The last link of a small robot arm holds the motor that turns the tool. It bends on a cross axis inside a fork 55 mm wide, and x runs forward from there along the tool axis. The gearmotor is 35.2 mm square from x = -32 to 2 and 36 mm round to x = 37, with a 22 mm pilot 2 mm high and four M3 threads on a 28 mm circle. Two stub axles of 30 mm meet the link 25.5 mm each side of centre, each with two 4 mm dowels and four M3 screws on a 21 mm circle; one brings 3.0 N m at stall, the other lets wires in. A 30 mm hub turns in front from x = 42, its set screw at x = 46, and the tool flange from x = 50. An M8 sensor looks forward 37 mm from the tool axis. Twenty a year.

A barrel of 54 mm leaves 0.5 mm to each side of the fork and still closes round the gearmotor. The wall is 8.8 mm at the gearbox and 3.6 mm at the corners of the motor's square bore, which are rounded to 7 mm to keep that much.

It is printed in PETG, standing on its front mouth, so that the long bores are upright; then the dowel holes are reamed. The gearmotor slides in from behind against a 4 mm wall, and four countersunk screws hold it from the front. Before that wall a 44 mm recess gives the hub room, and a 4 mm side hole lets a key reach its set screw.

Each stub sits in a shallow 30.4 mm recess. On the driven side the two dowels take the stall torque with 3.0 / (2 × 0.0105) = 143 N each. A 7 mm slot on one side leads the wires back from the stub. The sensor's bracket grows out of the barrel on spreading flanks, 26 mm long, with a nut at each end.

The part in FreeCAD (millimetres):

```python
"""Wrist."""

import math
import FreeCAD as App
import Part
from FreeCAD import Vector

X = Vector(1, 0, 0)
Y = Vector(0, 1, 0)
Z = Vector(0, 0, 1)
SIDES = (-1, 1)


def polar(radius, angle):
    return radius * math.cos(math.radians(angle)), radius * math.sin(math.radians(angle))


HAND = 57
POSE = {"J6": -146}
FIT = 0.2  # on the radius, where one print is pushed into another
SNUG = 0.02
LEAD = 0.5  # lead-in chamfer of seats and spigots
SUNK_HEAD = 6.72
CLEARANCE = {3: 3.4}  # ISO 273, medium
BEARINGS = {"6806": (30, 42, 7, 24)}  # bore, outside, width, grams
PILOT_HEIGHT = 2
SENSOR = 8
SHORT_DOWEL = (4, 10)
SADDLE, SADDLE_TUNNEL = (12, 5, 5), (5, 2.5)  # cable tie saddles
J5_BEARING = "6806"
J5_CIRCLE = 10.5
J5_SPIGOT = 25.5
J5_INSERT = 5
WRIST, WRIST_X, WRIST_PAD, WRIST_WALL, WRIST_MOUTH = 54, (-20, 49.5), 36, 4, 44
BRACKET_X, BRACKET_TOP, BRACKET_FLANK, BRACKET_FOOT, J6_SENSOR_HEIGHT = (13, 39), 9, 26, 15, 37
BRACKET_GROOVE, BRACKET_GROOVE_DEPTH = (25.5, 28), 1.5
GEARBOX = 36
GEARBOX_X = (2, 37)
GEARBOX_PILOT = 22
GEARBOX_HOLES = 28
NEMA14_SIDE = 35.2
WRIST_SLOT = 3.5
FLANGE_THICK = 7
FLANGE_HUB_Z = (42, HAND - FLANGE_THICK)
SET_SCREW_AT = sum(FLANGE_HUB_Z) / 2
WRIST_SADDLE = Vector(WRIST_X[0] - SADDLE[0] / 2, -22, -6.7)
J6_SENSOR = Vector(0, 0, J6_SENSOR_HEIGHT)


def block(x, y, z):
    """A box between two values on each axis."""
    return Part.makeBox(x[1] - x[0], y[1] - y[0], z[1] - z[0], Vector(x[0], y[0], z[0]))


def boss(seat, way, d, z0, z1):
    """A cylinder from z0 to z1 along way, measured from the seat."""
    return Part.makeCylinder(d / 2, z1 - z0, seat + way * z0, way)


def pocket(seat, way, d, depth):
    """A round pocket with a lead-in at its mouth."""
    mouth = Part.makeCone(d / 2 + LEAD, d / 2, LEAD, seat, way)
    return mouth.fuse(boss(seat, way, d, LEAD, depth))


def rounded(box, corner, way):
    """A box with its edges along way rounded."""
    edges = [e for e in box.Edges if abs(e.tangentAt(e.FirstParameter).dot(way)) > 0.9]
    return box.makeFillet(corner, edges)


def tie_saddle(seat):
    """A bridge for a cable tie: the bundle lies on it along x."""
    length, width, height = SADDLE
    tunnel, tunnel_height = SADDLE_TUNNEL
    bridge = Part.makeBox(length, width, height, seat - Vector(length / 2, width / 2, 0))
    return bridge.cut(Part.makeBox(tunnel, width, tunnel_height, seat - Vector(tunnel / 2, width / 2, 0)))


def bracket():
    """Round over the sensor, with flanks that spread down to the barrel."""
    y, z = polar(BRACKET_TOP, BRACKET_FLANK)
    z += J6_SENSOR_HEIGHT
    foot = y + (z - BRACKET_FOOT) * math.tan(math.radians(BRACKET_FLANK))
    x0, x1 = BRACKET_X
    left, right = Vector(x0, -y, z), Vector(x0, y, z)
    flanks = Part.makePolygon([left, Vector(x0, -foot, BRACKET_FOOT), Vector(x0, foot, BRACKET_FOOT), right])
    crown = Part.Arc(right, Vector(x0, 0, J6_SENSOR_HEIGHT + BRACKET_TOP), left).toShape()
    return Part.Face(Part.Wire(flanks.Edges + [crown])).extrude(X * (x1 - x0))


def wire_slot():
    """A slot from the rear end to the pivot, open to -y."""
    x0, x1 = WRIST_X[0], 1
    low, high = Vector(x1, -WRIST, -WRIST_SLOT), Vector(x1, -WRIST, WRIST_SLOT)
    sides = Part.makePolygon([low, Vector(x0, -WRIST, -WRIST_SLOT), Vector(x0, -WRIST, WRIST_SLOT), high])
    end = Part.Arc(high, Vector(x1 + WRIST_SLOT, -WRIST, 0), low).toShape()
    return Part.Face(Part.Wire(sides.Edges + [end])).extrude(Y * WRIST)


origin = Vector(0, 0, 0)
wall = GEARBOX_X[1] + WRIST_WALL

# over the bracket's crown
groove = block(BRACKET_GROOVE, (-WRIST / 2, WRIST / 2), (J6_SENSOR_HEIGHT + 3, WRIST))
groove = groove.cut(boss(J6_SENSOR, X, 2 * (BRACKET_TOP - BRACKET_GROOVE_DEPTH), *BRACKET_X))

# the barrel's seam lies below, away from the bracket
wrist = boss(origin, X, WRIST, *WRIST_X).rotated(origin, X, 180)
wrist = wrist.fuse(boss(origin, Y, WRIST_PAD, FIT - WRIST / 2, WRIST / 2 - FIT))
wrist = wrist.fuse(bracket()).removeSplitter()

cuts = [groove, boss(J6_SENSOR, X, SENSOR + 2 * FIT, *BRACKET_X)]

# the gearmotor comes in from behind
half = NEMA14_SIDE / 2 + 1
cuts += [
    rounded(block((WRIST_X[0], GEARBOX_X[0] + LEAD), (-half, half), (-half, half)), 7, X),
    boss(origin, X, GEARBOX + 2 * FIT, *GEARBOX_X),
    pocket(X * GEARBOX_X[1], X, GEARBOX_PILOT + FIT, PILOT_HEIGHT + LEAD),
    boss(origin, X, GEARBOX_PILOT - 5, GEARBOX_X[1], wall),
    boss(origin, X, WRIST_MOUTH, wall, WRIST_X[1]),
]
for angle in (45, 135, 225, 315):
    seat = Vector(wall, *polar(GEARBOX_HOLES / 2, angle))
    cuts.append(boss(seat, X, CLEARANCE[3], -WRIST_WALL - 0.3, 0))
    cuts.append(Part.makeCone(0, SUNK_HEAD / 2, SUNK_HEAD / 2, seat - X * (SUNK_HEAD / 2), X))

# for the set screw's key
cuts.append(boss(X * SET_SCREW_AT, App.Rotation(X, POSE["J6"]).multVec(Z), 4, 0, WRIST))

for side in SIDES:
    out = Y * side
    cuts.append(boss(origin, out, BEARINGS[J5_BEARING][0] + 2 * FIT, J5_SPIGOT, WRIST))
    for z in (-J5_CIRCLE, J5_CIRCLE):
        seat = Vector(0, side * J5_SPIGOT, z)
        cuts.append(pocket(seat, out * -1, SHORT_DOWEL[0] + SNUG, SHORT_DOWEL[1] / 2 + LEAD))
    # heat-set inserts, with room under the screw's tip
    for angle in (45, 135, 225, 315):
        x, z = polar(J5_CIRCLE, angle)
        cuts.append(boss(Vector(x, 0, z), out, 4, J5_SPIGOT - J5_INSERT - 6, J5_SPIGOT + 0.3))

cuts.append(wire_slot())  # the wires' way from the pivot

for tool in cuts:
    wrist = wrist.cut(tool)

length, width = SADDLE[0] + 2, SADDLE[1]
plate = Part.makeBox(length, width, 3, WRIST_SADDLE - Vector(length / 2, width / 2, 3))
saddle = rounded(plate, 1, Z).fuse(tie_saddle(WRIST_SADDLE)).removeSplitter()

result = wrist.fuse(saddle).removeSplitter()
Part.show(result)
```
